We bolt a worm gearbox on top of a 15.9 mm steel plate, and its pinion below must mesh with a fixed rack. The four flange screws have clearance holes, so they don't centre anything. Your part does.

Take the plate's top face as zero. The plate has a 100 mm bore right through, with a 0.5 mm lead-in at the top. The gearbox flange rests on the top face and has a 115 mm H8 recess, 6 mm deep, on the same axis. A pinion hub of 60 mm diameter turns inside the bore and reaches up to 3.8 mm below the top face.

The gearbox axis may lie 0.1 mm off the bore's axis. If the screws slip, the part takes 2 kN sideways. It must stay in place without fasteners of its own. 40 a year.

Two different bores have to share one axis, so this is a stepped ring, turned from a laser-cut S235 blank and blackened.

The lower step is 99.95 mm in diameter and reaches 10 mm into the plate. The upper step is 114.95 mm and fills the gearbox recess. The play of 0.05 mm in each fit lets the axis shift 0.05 mm in all at nominal sizes, and the ring still goes in by hand. Turn both steps in one clamping, so that they share one axis, to +0.02/0 mm, and hold the plate's bore to H7 (+0.035/0 mm). With the recess at the top of H8 (+0.054 mm) the axis then shifts 0.095 mm at most, and each fit keeps at least 0.03 mm of play.

The shoulder between the steps rests on the plate. The upper step is 5.8 mm high in a recess of 6 mm, so the gearbox flange seats on the plate and not on the ring. Shut in between the two, the ring needs no screws.

At 2 kN the pressure on the upper step is only about 3 MPa. The 84 mm bore clears the turning hub by 12 mm all round. Both entering edges have a 0.5 mm chamfer.

CAD program (build123d, mm):

```python
"""Travel pilot ring."""

from functools import cache
from typing import NamedTuple
from build123d import *

lead_in = 0.5


class Gearmotor(NamedTuple):
    """A worm gearbox with hollow shaft and output flange, and its IEC brake motor."""
    centres: float
    body: tuple  # half length along the worm, reach beyond the worm, width
    hollow: float
    height: float  # from the flange face to the worm's plane
    flange: tuple  # diameter, bolt circle, H8 recess, thickness
    bolt_hole: float
    input: float  # from the output axis to the motor's face
    motor: tuple  # flange, over the fins, length
    ratio: float


nmrv_63 = Gearmotor(63, (72, 39, 103), 112, 82, (180, 150, 115, 10), 11, 95, (140, 185, 320), 7.5)
recess_deep, pilot_d, pilot_len, pilot_bore, pilot_play = 6, 100, 10, 84, 0.05


def outline(points, plane=Plane.XY):
    with BuildSketch(plane) as sketch:
        with BuildLine():
            Polyline(*points, close=True)
        make_face()
    return sketch.sketch


def turned(points, mode=Mode.ADD):
    """Revolves (radius, z) points about z."""
    revolve(outline(points, Plane.XZ), Axis.Z, mode=mode)


def ring_points(unit):
    small, large, top = (pilot_d - pilot_play) / 2, (unit.flange[2] - pilot_play) / 2, recess_deep - 0.2
    return [(small - lead_in, -pilot_len), (small, lead_in - pilot_len), (small, 0), (large, 0), (large, top - lead_in), (large - lead_in, top)]


def pilot_ring(unit):
    """Centres the recess of a gearbox's flange on the bore of its plate, whose face is z = 0."""
    points = ring_points(unit)
    with BuildPart() as ring:
        turned([(pilot_bore / 2, points[0][1]), *points, (pilot_bore / 2, points[-1][1])])
    return ring.part


@cache
def make_travel_pilot_ring():
    return pilot_ring(nmrv_63)


result = make_travel_pilot_ring()
```
